Shaft of a 4,000 rpm servo motor; it carries rotor, encoder and the customer's pulley. z is measured from the mounting face, positive outward.

- Pulley: 19 mm bore, shaft end at z 50, key 6 × 6 × 40 to DIN 6885. A hub pushed home must clear the 3 mm high pilot.
- Seal lip: 22 mm, z −4 to 3.
- Front bearing: 25 mm bore, z −24 to −9, held both ways.
- Rotor: two steel cores, 28 mm bore, z −176 to −36, with a 4 mm ring at each end. Each has a 6 × 6 × 63 key, at 90° and 277.5°.
- Rear bearing: 20 mm bore, z −219 to −205.
- Encoder hub: 12 mm bore, 13 mm long, stops at z −228.
- Loads: 450 N radial at z 25, 200 N axial either way, 13.6 N m.
- 2,500 a year.

Bearings, cores and rings slide on from one end or the other, so the diameters fall both ways from a 32 mm collar between rotor and front bearing. The collar stops both. A circlip groove, 23.9 mm in diameter, holds the bearing's other side.

Strength is ample. Bending at the 19 mm shoulder is 450 × 21/673 = 14 MPa, torsion 10 MPa. The key presses on the pulley with 1,430 N/(34 × 2.5) = 17 MPa. I take quenched and tempered 42CrMo4, whose seal land can be hardened against the lip. The shaft is turned, the keyways are milled and the seats ground between centres. Shoulders have 0.4 mm radii.

The rotor seat is 28.04 mm, so cores and rings are shrunk on. The 22 mm land ends at z 4, 1 mm beyond the pilot, which stops a hub in time. An M6 thread in the front centre lets the customer draw a pulley on. The output keyway is closed at both ends.

CAD program (CadQuery, mm):

```python
"""Shaft."""

from math import cos, radians, sin, tan
import cadquery as cq

LEAD_IN = 0.5
PITCH = {2.5: 0.45, 3: 0.5, 4: 0.7, 5: 0.8, 6: 1}
DRILL_POINT = 140
FRONT_L = 28
PILOT_H = 3
SEAL_BORE = 22
CLIP_ROOM_Z = -5.5
FRONT_BORE, FRONT_W = 25, 15  # 6205
REAR_BORE, REAR_W = 20, 14  # 6204
FRONT_BEARING_Z = -24
WAVE_GAP = 3
CLIP_GROOVE_D = 23.9
CLIP_GROOVE_W = 1.3
BODY_L = 156
BODY_Z = -FRONT_L - BODY_L
REAR_L = 43
REAR_Z = BODY_Z - REAR_L
REAR_FLOOR = 5
REAR_BEARING_Z = REAR_Z + REAR_FLOOR + WAVE_GAP
SLOTS = 24
STACK_L = 140
SLOT_ANGLE = 360 / SLOTS
STACK_AT = (BODY_L - STACK_L) / 2
STACK_Z = BODY_Z + STACK_AT
SHAFT_D, SHAFT_END_Z = 19, 50
SHOULDER_Z = PILOT_H + 1  # a hub that is pushed home clears pilot and seal
END_THREAD, END_THREAD_L, END_CORE_L, END_CONE_D = 6, 16, 21, 9.6  # centre hole DIN 332-2 M6
KEY_W, KEY_L, KEYWAY_DEPTH = 6, 40, 3.5
KEYWAY_WALL = 0.8  # the keyway is closed at both ends
KEY_Z = SHAFT_END_Z - KEYWAY_WALL - KEY_L / 2
KEY_FIT = 0.02  # keyway P9
COLLAR_D, CORE_BORE, WAIST_D, HUB_SEAT_D, STUB_D = 32, 28, 26, 16, 12
BEARING_FIT, CORE_FIT, HUB_PLAY, SHOULDER_R = 0.01, 0.04, 0.01, 0.4
SHAFT_TAIL_Z, CENTRE_DEPTH = REAR_Z - 12.5, 3
CORES = 2
CORE_L = STACK_L / CORES
SKEW = SLOT_ANGLE / CORES  # the two magnet rows are stepped by half a slot, so their cogging cancels to under 1% of rated torque
CORE_ANGLES = [90 + k * (180 + SKEW) for k in range(CORES)]  # of the cores' keys, which lie opposite for balance
CORE_STATIONS = [STACK_Z + k * CORE_L for k in reversed(range(CORES))]
CORE_KEY_L = 63
RING_T = 4
COLLAR_Z = STACK_Z + STACK_L + RING_T
HUB_SEAT_Z = REAR_Z - 1


def polar(radius, angle):
    return radius * cos(radians(angle)), radius * sin(radians(angle))


FRONT_STEPS = [(SHAFT_D, SHAFT_END_Z), (SEAL_BORE, SHOULDER_Z), (FRONT_BORE + BEARING_FIT, CLIP_ROOM_Z), (COLLAR_D, FRONT_BEARING_Z)]
REAR_STEPS = [(STUB_D - HUB_PLAY, SHAFT_TAIL_Z), (HUB_SEAT_D, HUB_SEAT_Z), (REAR_BORE + BEARING_FIT, REAR_BEARING_Z - 1),
              (WAIST_D, REAR_BEARING_Z + REAR_W), (CORE_BORE + CORE_FIT, STACK_Z - RING_T - 1), (COLLAR_D, COLLAR_Z)]
SHOULDERS = [(d / 2, z) for steps in (REAR_STEPS, FRONT_STEPS) for (d, _), (_, z) in zip(steps, steps[1:])]
KEYWAYS = [(90, SHAFT_D, KEY_Z, KEY_L), *[(angle, CORE_BORE, z + CORE_L / 2, CORE_KEY_L) for angle, z in zip(CORE_ANGLES, CORE_STATIONS)]]


def stepped(steps, way, edge=LEAD_IN):
    """Outline of rising steps, each with a chamfer; way is +1 or -1 along z."""
    points = []
    for d, z in steps:
        points += [(points[-1][0], z)] if points else []
        points += [(d / 2 - edge, z), (d / 2, z + way * edge)]
    return points


def turned(points):
    """Solid of revolution about z, from (radius, z) corners."""
    return cq.Workplane("XZ").polyline(points).close().revolve(360, (0, 0, 0), (0, 1, 0))


def lean(length, angle):
    return abs(length) * tan(radians(angle))


def tapped_hole(d, depth, core_depth=None):
    """A blind thread along -z; the core hole is three pitches deeper unless its depth is given."""
    core, end = (d - PITCH[d]) / 2, -(core_depth or depth + 3 * PITCH[d])
    return turned([(0, 0), (d / 2, 0), (d / 2, -depth), (core, -depth), (core, end), (0, end - lean(core, 90 - DRILL_POINT / 2))])


def keyway_floor(angle, diameter, z):
    """Plane on which a key lies, with x along the shaft."""
    return cq.Plane(origin=(*polar(diameter / 2 - KEYWAY_DEPTH, angle), z), xDir=(0, 0, 1), normal=(*polar(1, angle), 0))


def at_shoulder(edge):
    """Whether a circular edge is the inner corner of a step."""
    return any(abs(edge.radius() - r) < 1e-3 and abs(edge.Center().z - z) < 1e-3 for r, z in SHOULDERS)


shaft = turned([(0, SHAFT_TAIL_Z + CENTRE_DEPTH), (lean(CENTRE_DEPTH, 30), SHAFT_TAIL_Z),
                *stepped(REAR_STEPS, 1), *reversed(stepped(FRONT_STEPS, -1)),
                (END_CONE_D / 2, SHAFT_END_Z), (0, SHAFT_END_Z - lean(END_CONE_D / 2, 60))])
shaft = shaft.edges("%CIRCLE").filter(at_shoulder).fillet(SHOULDER_R)

shaft = shaft.cut(tapped_hole(END_THREAD, END_THREAD_L, END_CORE_L).translate((0, 0, SHAFT_END_Z)))

clip_groove = (
    cq.Workplane("XY", origin=(0, 0, FRONT_BEARING_Z + FRONT_W))
    .circle(COLLAR_D / 2)
    .circle(CLIP_GROOVE_D / 2)
    .extrude(CLIP_GROOVE_W)
)
shaft = shaft.cut(clip_groove)

for *place, length in KEYWAYS:
    keyway = cq.Workplane(keyway_floor(*place)).slot2D(length - KEY_FIT, KEY_W - KEY_FIT).extrude(KEY_W)
    shaft = shaft.cut(keyway)

result = shaft
```
